- Connects a flat gate-valve case to a vacuum line. Two per valve, one in each wall; the upper one is also the seat that the gate closes on.
- Datum: inner face of the case wall, on the port's axis.
- Wall: 2.5 mm thick, with a 55.2 mm hole.
- Line side: CF40 to ISO 3669 with its face at 33 mm. Outside 70 mm, 12.7 mm thick, six M6 screws on 58.7 mm, copper gasket.
- Clear bore: 38 mm or more.
- Gate: 52 mm disc with an O-ring of 44.4 mm mean diameter. It slides past just inside the wall, then presses on the seat with up to 700 N.
- Leak below 1e-9 mbar l/s outward and 1e-7 across the seat; bake at 200 °C.
- The shop's lathes have no tool for grooves in a face.
- 800 a year.

One turned piece of 304 carries both sealing faces, so the only weld is the one to the wall.

A collar of 59 mm rests on the outside of the wall and brings the inner end flush with its inside. The flat seat runs from 39.1 to 51 mm, which leaves at least 2.6 mm on either side of the O-ring's mean line. The weld lies in a trench 1 mm deep, outside the 52 mm gate, so the bead can't touch it. The seat is lapped after welding, because heat moves it.

Only 17.8 mm is free between flange and case. I tap the six M6 holes, so nobody has to hold nuts there. The neck is 44 mm across, which keeps it clear of the screw ends.

Without a face-grooving tool, the knife edge is ball-milled in a spiral, which leaves a 0.5 mm radius at its root. A shallow slot across the face forms two leak-check grooves. It is 0.5 mm deep and the knife's tip lies 0.65 mm down, so it misses the tip.

The model, in CadQuery:

```python
"""Port flange. Its inner end lies flush with the case wall, its weld sunk in a trench outside the gate; the upper one is the seat."""

from math import radians, tan
import cadquery as cq

CASE_H = 25
WALL = 2.5
SNIFF_W = 2.5
SNIFF_DEPTH = 0.5
INNER_H = CASE_H - 2 * WALL
MID_Z = 43
BORE = 38.1
CF_D, CF_T, CF_CIRCLE, CF_HOLES, CF_THREAD = 70, 12.7, 58.7, 6, 6
CF_RECESS, CF_KNIFE, CF_TIP, CF_FLOOR, CF_FLANK = 48.3, 41.9, 0.65, 1.2, 20
SEAT_D = 51
TRENCH = 1
SPIGOT_D = 55
COLLAR_D = 59
NECK_D = 44
PORT_L = MID_Z - INNER_H / 2

PORT_OUTSIDE = [(SEAT_D / 2, 0), (SEAT_D / 2 + 0.5, TRENCH), (SPIGOT_D / 2, TRENCH), (SPIGOT_D / 2, WALL), (COLLAR_D / 2, WALL),
                (COLLAR_D / 2, 2 * WALL), (NECK_D / 2, 2 * WALL), (NECK_D / 2, PORT_L - CF_T),
                (CF_D / 2, PORT_L - CF_T), (CF_D / 2, PORT_L - 0.5), (CF_D / 2 - 0.5, PORT_L)]
SEAT_EDGE = [(BORE / 2, 0.5), (BORE / 2 + 0.5, 0)]
KNIFE_EDGE = [(CF_RECESS / 2, PORT_L),
              (CF_RECESS / 2, PORT_L - CF_TIP - (CF_RECESS - CF_KNIFE) / 2 * tan(radians(CF_FLANK))),
              (CF_KNIFE / 2, PORT_L - CF_TIP), (CF_KNIFE / 2 - 0.2, PORT_L - CF_FLOOR), (BORE / 2, PORT_L - CF_FLOOR)]

root = KNIFE_EDGE[1][1]
top = cq.Workplane("XY", origin=(0, 0, PORT_L))
sniff = (
    top.workplane(offset=-SNIFF_DEPTH)
    .box(CF_D, SNIFF_W, SNIFF_DEPTH, centered=(True, True, False))
)

port = (
    cq.Workplane("XZ")
    .polyline([*SEAT_EDGE, *PORT_OUTSIDE, *KNIFE_EDGE])
    .close()
    .revolve(360, (0, 0, 0), (0, 1, 0))
    .edges("%CIRCLE")
    .filter(lambda e: abs(e.Center().z - root) < 0.01)
    .fillet(0.5)
    .cut(sniff)
    .copyWorkplane(top)
    .polarArray(CF_CIRCLE / 2, 30, 360, CF_HOLES)
    .hole(CF_THREAD, CF_T)
)

result = port
```
